- Inside a drone's foam wing panel, this part passes load from the wing's tube spar to the sleeve of the root joiner, near the sleeve's end.
- Datum: x from the centreline, y aft from the nose, z up from the root chord.
- It stands across the span, with its inboard face at x 371.
- Sleeve: 22 mm across, along x, at y 380, z 0.
- Spar: 20 mm across, at z -2, crossing at y 425 with a slant of 5.7°.
- Both tubes are pushed in from the ends after the rib is in place. The rib goes in from below.
- Wing skins here: top at z 22 (y 363) falling to z 17.7 (y 442); underside near z -19.5.
- The spar presses on it with about 290 N in a 4 g gust.
- 300 a year.

The 290 N has to cross 45 mm from spar to sleeve without crushing foam. One plate round both tubes does it. I cut it by laser from 8 mm plywood; the thickness gives each tube a broad bonded seat.

The plate runs from y 363 to 442, which leaves about 6 mm of wood outside each hole. Between the holes there are nearly 24 mm, where the section is 35 mm high: 290 / (35 × 8) = 1 MPa in shear.

The sleeve's hole is round, 22.2 mm. The spar crosses at a slant, so its hole is oblong, 21.1 × 20.2 mm, and the straight laser cut still lets the tube pass through 8 mm of wood.

The top is flat at z 15.5, so at least 2 mm of foam stays over it and the wing's upper surface isn't cut. The lower edge follows the underside and lies flush in the slot. The slot's round ends run 4 mm past the plate at front and rear, and have to be filled once the rib is bonded.

CAD program (FreeCAD, mm):

```python
"""Sleeve rib, drawn flat: X here is the brief's y, Y is its z, and Z is the thickness, outboard from the face at x 371."""

import math

import FreeCAD as App
import Part
from FreeCAD import Vector

GLUE = 0.1
THICK, EDGE = 0.11, 2
REFLEX, REFLEX_AT = 0.16, 0.6  # they trim the aircraft at cruise with the elevons level
ROOT_X, FIN_X, FIN_T = 170, 684, 3
ROOT = (ROOT_X, 162, 569, 0, 0)
BREAK = (FIN_X, 390, 704, -9, -1)
SLEEVE_OVER = 2
JOINER_Z = 0
MAIN_JOINER = (380, 20, 780)  # y, diameter, length over the domed ends
SPAR = ((ROOT_X, 405), (FIN_X - FIN_T / 2, 456), -2, 20)  # from, to, z, diameter
RIB_T = 8
SLEEVE_RIB = (371, 363, 442, 15.5)


def spread(first, last, count):
    return [first + (last - first) * k / (count - 1) for k in range(count)]


def foil_z(u, side, chord):
    """Height of the upper (1) or lower (-1) surface at the fraction u of the chord: NACA thickness on a reflexed camber line."""
    half = 5 * THICK * (0.2969 * math.sqrt(u) - 0.126 * u - 0.3516 * u**2 + 0.2843 * u**3 - 0.1036 * u**4)
    return chord * (REFLEX * u * (1 - u) * (REFLEX_AT - u) + side * half) + side * EDGE / 2 * math.sqrt(u)


def station(x):
    return tuple(a + (b - a) * (x - ROOT_X) / (FIN_X - ROOT_X) for a, b in zip(ROOT, BREAK))


def wing_z(x, y, side):
    _, lead, trail, lead_z, trail_z = station(x)
    u = min(max((y - lead) / (trail - lead), 0), 1)
    return lead_z + u * (trail_z - lead_z) + foil_z(u, side, trail - lead)


def spar_slant(spar):
    inner, outer, _, _ = spar
    return math.atan2(outer[1] - inner[1], outer[0] - inner[0])


def spar_hole(spar, x, thickness):
    """Oblong, for a tube that crosses the rib at a slant; x is the rib's inboard face."""
    inner, _, z, d = spar
    slant = spar_slant(spar)
    y = inner[1] + (x + thickness / 2 - inner[0]) * math.tan(slant)
    length = d / math.cos(slant) + thickness * math.tan(slant) + 2 * GLUE
    r = d / 2 + GLUE
    left, right = y - length / 2 + r, y + length / 2 - r
    a, b = Vector(left, z - r, 0), Vector(right, z - r, 0)
    c, e = Vector(right, z + r, 0), Vector(left, z + r, 0)
    outline = Part.Wire([
        Part.LineSegment(a, b).toShape(),
        Part.Arc(b, Vector(right + r, z, 0), c).toShape(),
        Part.LineSegment(c, e).toShape(),
        Part.Arc(e, Vector(left - r, z, 0), a).toShape(),
    ])
    return Part.Face(outline).extrude(Vector(0, 0, thickness))


def inner_rib(rib):
    """The outline that fills a slot, flush with the underside."""
    x, front, rear, top = rib
    blank = Part.makeBox(rear - front, 50, RIB_T, Vector(front, top - 50, 0))
    points = [Vector(y, max(wing_z(x, y, -1), wing_z(x + RIB_T, y, -1)) + GLUE, 0) for y in spread(front - 1, rear + 1, 7)]
    edge = Part.BSplineCurve()
    edge.interpolate(points)
    below = Part.makePolygon([points[-1], Vector(rear + 1, -60, 0), Vector(front - 1, -60, 0), points[0]])
    underside = Part.Face(Part.Wire([edge.toShape()] + below.Edges))
    return blank.cut(underside.extrude(Vector(0, 0, RIB_T)))


rib = inner_rib(SLEEVE_RIB)
rib = rib.cut(spar_hole(SPAR, SLEEVE_RIB[0], RIB_T))
joiner_d = MAIN_JOINER[1] + SLEEVE_OVER + 2 * GLUE
rib = rib.cut(Part.makeCylinder(joiner_d / 2, RIB_T, Vector(MAIN_JOINER[0], JOINER_Z, 0)))

result = rib
Part.show(result)
```
